A robot's foot holds a lattice cell, or one of the voxels that the robot is built from, with a turning lock, and that lock is what we need. Measure depth from the cell's face. The lock goes in through a window whose corners are 37 mm from the centre on a cell and 34.8 mm on a voxel, turns 45°, and must then sit under four struts, 3.2 mm thick, whose inner edges are 32.4 mm out. It pulls with up to 28 N on one strut. It hangs on a ring lip of 52 mm bore, between 1.7 and 3 mm deep, under a groove of 56 mm; four gaps 9.6 mm wide, 22.5° outside the lock's travel, let it in. A small servo turns it with 0.42 N m through a two-armed horn, 24 × 5 × 2 mm, whose near side is 7.9 mm deep. The horn's hub is 7.5 mm across, the servo's 9 mm collar ends 3.9 mm deep, and its case ends 0.9 mm deep and reaches 22.7 mm from the axis. The servo's shaft must carry no pull. About fifteen a year.

Four arms of 34.1 mm radius pass the corners of a voxel's window by 0.7 mm and, turned, lie 1.7 mm under the struts, with 0.25 mm of play when the hooks hang on the lip. Ramps 1 mm deep on both sides of each tip lead them under.

Four hooks, 9 mm wide, hang on the lip. The horn lies in a slot with 0.4 mm of float, while the hooks have only 0.1 mm, so the lip takes the pull first and the servo only turns the cam.

With 28 N at an arm's tip, the nearest hook carries about 31 N, which stresses its 2.4 mm post to about 10 MPa and its 1.3 mm claw to about 14 MPa. The posts stand across the layers, where a filament print splits most easily, so the cam is printed in tough resin. It grows with its flat side up, and the supports mark only the dome.

The dome is 12 mm deep at the hub, and the arms thin to 3.2 mm at their tips.

The part in OpenSCAD (millimetres):

```openscad
// Lock cam. z = 0 is the cell's face, and depth runs toward -Z.

$fn = 192;
eps = 0.01;

PITCH = 101.6;
FACE = 3.2;
POCKET_PLAY = 0.2;
MINI_LUG_Z = 19.5;
MINI_LUG_T = 2;
MINI_COLLAR_D = 9;
MINI_COLLAR_TOP = 30;
MINI_HORN_Z = 34;
MINI_HORN_W = 5;
MINI_HUB = 7.5;
MINI_REACH = 12;
SOLE_TOP = 4.6;
MINI_BACK = SOLE_TOP + MINI_LUG_Z + MINI_LUG_T;  // the servo stands on its head
CAM_R = 34.1;
CAM_ARM = 13;
CAM_TIP_T = 3.2;
CAM_CROWN = 12;
CAM_HUB = 12;
CAM_PLAY = 0.15;
CAM_TAPER = 1.2;
RIM_H = 3;
RIM_BORE = 56;
LIP_BORE = 52;
LIP_T = 1.3;
// the cam hangs on the ring lip, and the servo only turns it
HOOK_W = 9;
HOOK_T = 2.4;
HOOK_PLAY = 0.3;
HOOK_GAP = 0.1;
HORN_FLOAT = 0.4;
CORNERS = [0, 90, 180, 270];

top = -FACE - CAM_PLAY;
horn = MINI_BACK - MINI_HORN_Z + HORN_FLOAT;
post = LIP_BORE / 2 - HOOK_PLAY;
claw = RIM_BORE / 2 - HOOK_PLAY;
under = LIP_T - RIM_H + HOOK_GAP;
root = top - CAM_TIP_T;

// Points of the short arc from a to b; it bulges to the left if r > 0, else to the right.
function radius_arc(a, b, r, n = 20) =
    let (
        d = b - a,
        half = norm(d) / 2,
        left = [-d[1], d[0]] / norm(d),
        c = (a + b) / 2 - sign(r) * sqrt(r * r - half * half) * left,
        start = atan2(a[1] - c[1], a[0] - c[0]),
        sweep = -2 * sign(r) * asin(half / abs(r))
    )
    [for (i = [0:n]) c + abs(r) * [cos(start + sweep * i / n), sin(start + sweep * i / n)]];

module cross(width) {
    square([PITCH, width], center = true);
    square([width, PITCH], center = true);
}

module hooks() {
    intersection() {
        rotate_extrude()
            polygon([
                [post - HOOK_T, root], [post, root], [post, under],
                [claw, under], [claw, -HOOK_PLAY], [post - HOOK_T, -HOOK_PLAY]
            ]);
        translate([0, 0, root - eps])
            linear_extrude(-root + eps)
                cross(HOOK_W);
    }
}

module arms() {
    intersection() {
        rotate_extrude()
            polygon(concat(
                [[0, -CAM_CROWN], [0, top], [CAM_HUB, top]],
                radius_arc([CAM_HUB + 2, -7.4], [CAM_R - 6, top], -50),
                [[CAM_R, top]],
                radius_arc([CAM_R - CAM_TAPER, root], [CAM_HUB, -CAM_CROWN], 55)
            ));
        translate([0, 0, -CAM_CROWN - eps])
            linear_extrude(CAM_CROWN + eps)
                offset(r = -10) offset(delta = 10)
                    cross(CAM_ARM);
    }
}

// ramps that lead the arms under the struts
module ramps() {
    for (angle = CORNERS, side = [0, 1])
        rotate([0, 0, angle])
            mirror([0, side, 0])
                translate([CAM_R - 10, 0, 0])
                    rotate([90, 0, 90])
                        linear_extrude(11)
                            polygon([
                                [2.5, top], [10.5, top - 2],
                                [10.5, top + eps], [2.5, top + eps]
                            ]);
}

// the horn floats in this slot, so no pull reaches the servo's shaft
module horn_slot() {
    r = MINI_HORN_W / 2 + POCKET_PLAY;
    translate([0, 0, horn - CAM_CROWN])
        linear_extrude(CAM_CROWN)
            hull()
                for (side = [-1, 1])
                    translate([side * (MINI_REACH + POCKET_PLAY - r), 0])
                        circle(r);
}

difference() {
    union() {
        difference() {
            arms();
            ramps();
        }
        hooks();
    }
    horn_slot();
    translate([0, 0, -CAM_CROWN - 1])
        cylinder(r = MINI_HUB / 2 + POCKET_PLAY, h = CAM_CROWN + 2);
    translate([0, 0, MINI_BACK - MINI_COLLAR_TOP - 0.5])
        cylinder(r = MINI_COLLAR_D / 2 + 0.5, h = 5);
}
```
